The top disc of a turbomolecular pump's rotor, 1,500 a year, catches the gas at the inlet, carries the turning half of a magnet bearing and offers a plane for balancing from above. From its lower face up, it has a 23.08 mm shaft seat to 5.5 mm, fixed blades with a 60 mm opening round the hub to clear from 1 to 7 mm, and six brittle ring magnets of 32 × 24 × 2.5 mm to hold from 11 to 26 mm, round a fixed post whose fittings measure up to 23 mm. It spins at 49,200 rpm, clockwise from above, at up to 90 °C in a 152 mm bore, and a fixed nut of 50 mm hangs over it at 27.8 mm.

Speed comes from an open, steep blade ring: 14 blades at 42°, 15 mm high, from a root radius of 29 mm out to 75 mm. The disc is turned from aluminium 7075-T6 and bladed on five axes.

Parallel blades this long would pull at their roots with 2,810 × 5,152² × (0.075² − 0.029²) / 2 = 178 MPa, before any twist. They taper from 1.8 mm at the root to 0.8 mm at the tip, which cuts that pull by about a third. A wider vee between the blades makes the taper.

The magnets crack under tension, so they sit with 0.1 mm interference in a 31.9 mm bore. The hub rises 3 mm above the blades: there it is clear of their pull and keeps its grip on the top rings. Under the magnets the bore narrows to 25.9 mm, which makes their ledge and still clears the post.

Twelve M3 holes on a 44 mm circle in the hub's top take balancing screws.

The part in FreeCAD (millimetres):

```python
"""Inlet disc."""

import math

import FreeCAD as App
import Part
from FreeCAD import Vector

PITCH = {2.5: 0.45, 3: 0.5, 4: 0.7, 6: 1, 8: 1.25}
TIP_D = 150
HUB_D = 44
GAP = 1
SEATS = {"drag": 25, "lower": 24.5, "middle": 24, "upper": 23.5, "inlet": 23}
ROTORS = {"lower": (3.5, 36, 23, 54, 0.8), "middle": (5, 36, 28, 46, 0.8), "upper": (7, 28, 34, 35, 0.9), "inlet": (15, 14, 42, 29, 0.8)}  # height, blades, slope, root radius, thickness at the tip
BLADE_TAPER = {"inlet": 1}  # the wide blades are so much thicker at the root, against their twist at speed
INLET_CROWN = 3  # the hub stands above its blades, clear of their pull, and keeps its grip on the top magnet rings
STATORS = {"lower": (3.5, 20, 18, 54), "middle": (4.5, 18, 22, 46), "upper": (6, 20, 33, 34)}  # height, blades in a half, slope, root radius
STAGES = ["lower", "lower", "middle", "middle", "upper", "upper"]  # under the inlet stage
BALANCE_HOLES, BALANCE_TAP, BALANCE_CIRCLES = 12, (3, 4), {"drag": 52, "inlet": 44}  # set screws in these two planes balance the built-up rotor
STAGE_H = {kind: ROTORS[kind][0] + STATORS[kind][0] + 2 * GAP for kind in STATORS}
INLET_H = INLET_CROWN + ROTORS["inlet"][0] + STATORS[STAGES[-1]][0] + 2 * GAP
DRAG_Z = 91
DRAG_HUB_H = 8
STAGE_Z = [DRAG_Z + DRAG_HUB_H + sum(STAGE_H[kind] for kind in STAGES[:i]) for i in range(len(STAGES) + 1)]
SEAT_TOP = 175.5
RING_SEAT_Z = 181
OUTER_RING = (32, 24)
TIGHT = 0.1


def polar(radius, angle):
    return radius * math.cos(math.radians(angle)), radius * math.sin(math.radians(angle))


def section(*points):
    """Half the section of a round piece: (r, z) or (r, z, chamfer)."""
    corners = []
    for i, (r, z, *size) in enumerate(points):
        corner = Vector(r, 0, z)
        if size:
            for other in (points[i - 1], points[(i + 1) % len(points)]):
                way = Vector(other[0], 0, other[1]) - corner
                corners.append(corner + way.normalize() * size[0])
        else:
            corners.append(corner)
    return Part.Face(Part.makePolygon(corners + corners[:1]))


def drilled(d, depth, thread=None, thread_depth=0, tip=140):
    """A hole down from z = 0 that ends in the drill's point, and its thread."""
    mouth = [(thread / 2, -thread_depth), (thread / 2, 0)] if thread else []
    half = section((0, 0), (0, -depth - d / 2 * math.tan(math.radians(90 - tip / 2))), (d / 2, -depth), (d / 2, -thread_depth), *mouth)
    return half.revolve(Vector(0, 0, 0), Vector(0, 0, 1), 360)


def tapped(size, depth):
    return drilled(size - PITCH[size], depth + 3 * PITCH[size], size, depth)


BALANCE_SPOTS = {kind: [polar(d / 2, 360 * i / BALANCE_HOLES) for i in range(BALANCE_HOLES)] for kind, d in BALANCE_CIRCLES.items()}


def disc_section(kind):
    height = ROTORS[kind][0]
    under = STATORS.get(kind, STATORS[STAGES[-1]])[0] + 2 * GAP
    top, hub, seat = under + height, HUB_D / 2, SEATS[kind] / 2
    crown = [(seat, top, 0.5)]
    if kind == "inlet":
        hub, step, bore = ROTORS[kind][3] - 1, RING_SEAT_Z - STAGE_Z[-1], (OUTER_RING[0] - TIGHT) / 2
        crown = [(hub, top), (hub, INLET_H, 0.3), (bore, INLET_H, 0.3), (bore, step), (bore - 3, step), (bore - 3, SEAT_TOP - STAGE_Z[-1]), (seat, SEAT_TOP - STAGE_Z[-1])]
    return section((seat, 0, 0.6), (hub, 0), (hub, under), (TIP_D / 2, under), (TIP_D / 2, top), *crown)


def blade_gap(kind):
    """The room between two blades, a vee with a round root: its place, with z along the slope, and its outline."""
    height, blades, slope, root, thickness = ROTORS[kind]
    slope, half = math.radians(slope), math.pi / blades
    tilt = math.atan2(math.cos(slope), math.sin(slope) * math.cos(half))
    lean = math.atan(BLADE_TAPER.get(kind, 0) / (TIP_D - 2 * root))
    sine = math.sin(math.asin(math.sin(slope) * math.sin(half)) + lean)
    apex = (thickness * math.cos(lean) + TIP_D * math.sin(lean)) / 2 / sine
    flare = math.tan(math.asin(sine)) * (TIP_D / 2 + 5 - apex)
    radius = (root - apex) * sine / (1 - sine)
    middle = max(disc_section(kind).Edges, key=lambda e: e.CenterOfMass.x).CenterOfMass.z
    place = App.Placement(Vector(0, 0, middle), App.Rotation(Vector(1, 0, 0), math.degrees(tilt)))

    # the round root touches the vee's sides at these two points
    x, y = root + radius * (1 - sine), radius * math.cos(math.asin(sine))
    low, high = Vector(x, -y, 0), Vector(x, y, 0)
    sides = Part.makePolygon([low, Vector(TIP_D / 2 + 5, -flare, 0), Vector(TIP_D / 2 + 5, flare, 0), high])
    arc = Part.Arc(high, Vector(root, 0, 0), low).toShape()
    return place, Part.Face(Part.Wire(sides.Edges + [arc]))


def rotor_disc(kind):
    place, vee = blade_gap(kind)
    height, blades, slope = ROTORS[kind][:3]
    reach = 2 * height / math.sin(math.radians(slope)) + 10
    vee.translate(Vector(0, 0, -reach))
    gap = vee.extrude(Vector(0, 0, 2 * reach)).transformed(place.toMatrix())
    corner = place.Base - Vector(TIP_D, TIP_D, height / 2 + 0.1)
    gap = gap.common(Part.makeBox(2 * TIP_D, 2 * TIP_D, height + 0.2, corner))

    disc = disc_section(kind).revolve(Vector(0, 0, 0), Vector(0, 0, 1), 360)
    return disc.cut([gap.rotated(Vector(0, 0, 0), Vector(0, 0, 1), 360 * i / blades) for i in range(blades)])


hole = tapped(*BALANCE_TAP)
disc = rotor_disc("inlet")
disc = disc.cut([hole.translated(Vector(*spot, INLET_H)) for spot in BALANCE_SPOTS["inlet"]])

result = disc
Part.show(result)
```
